Inside each small roller of a mecanum wheel, a core carries the soft tread and spins on two fixed brass bushes. The bushes are 3.92 mm in diameter and meet at the roller's middle. Their flanges, 7 mm across, face each other 27.6 mm apart, and the core must turn between them with a little end play.

The TPU tread is moulded round the core. It is a barrel 27 mm long, 12.5 mm thick in the middle and 9.5 mm where its rounded ends begin, and must neither slide along the core nor rub on the flanges. The load is 14 N across the axis, 42 N on bumps, and up to 30 N along it. The rollers run indoors, unsealed and without oil. 1,600 cores a year.

Running dry on brass points to acetal, which slides well and turns cleanly. Each core is turned from rod in one chucking, and its 4 mm bore is reamed, which leaves 0.08 mm of play on the bushes. Along the full bore, 42 N comes to only 0.4 MPa.

The core is 27.4 mm long: 0.1 mm of end play at each flange. It stands 0.2 mm out of the tread at both ends, so the hard ends meet the brass and the soft tread doesn't.

TPU doesn't bond to acetal, so the shape has to hold it. A collar 8 mm in diameter and 14 mm long, with sloped shoulders, keys the tread against sliding along. Outside the collar the core is 7 mm, the size of the flanges, which leaves about 1.3 mm of tread just inside the barrel's rounded edges and 2.25 mm in the middle.

The model, in CadQuery:

```python
"""Roller core."""

import cadquery as cq

ROLLER_L = 27
CORE_L, CORE_END_D, CORE_D, CORE_COLLAR_L, CORE_BORE = ROLLER_L + 0.4, 7, 8, 14, 4


def turned(points):
    """Round piece from its half section (radius, z), in the XZ plane."""
    return cq.Workplane("XZ").polyline(points).close().revolve(360, (0, 0), (0, 1))


def roller_core(bore):
    """The core's collar keys the tread; its ends stand proud of it and run on the bushes' flanges."""
    half = [
        (CORE_D / 2, CORE_COLLAR_L / 2),
        (CORE_END_D / 2, (CORE_COLLAR_L + CORE_D - CORE_END_D) / 2),
        (CORE_END_D / 2, CORE_L / 2),
        (bore / 2, CORE_L / 2),
    ]
    return turned(half + [(r, -z) for r, z in reversed(half)])


result = roller_core(CORE_BORE)
```
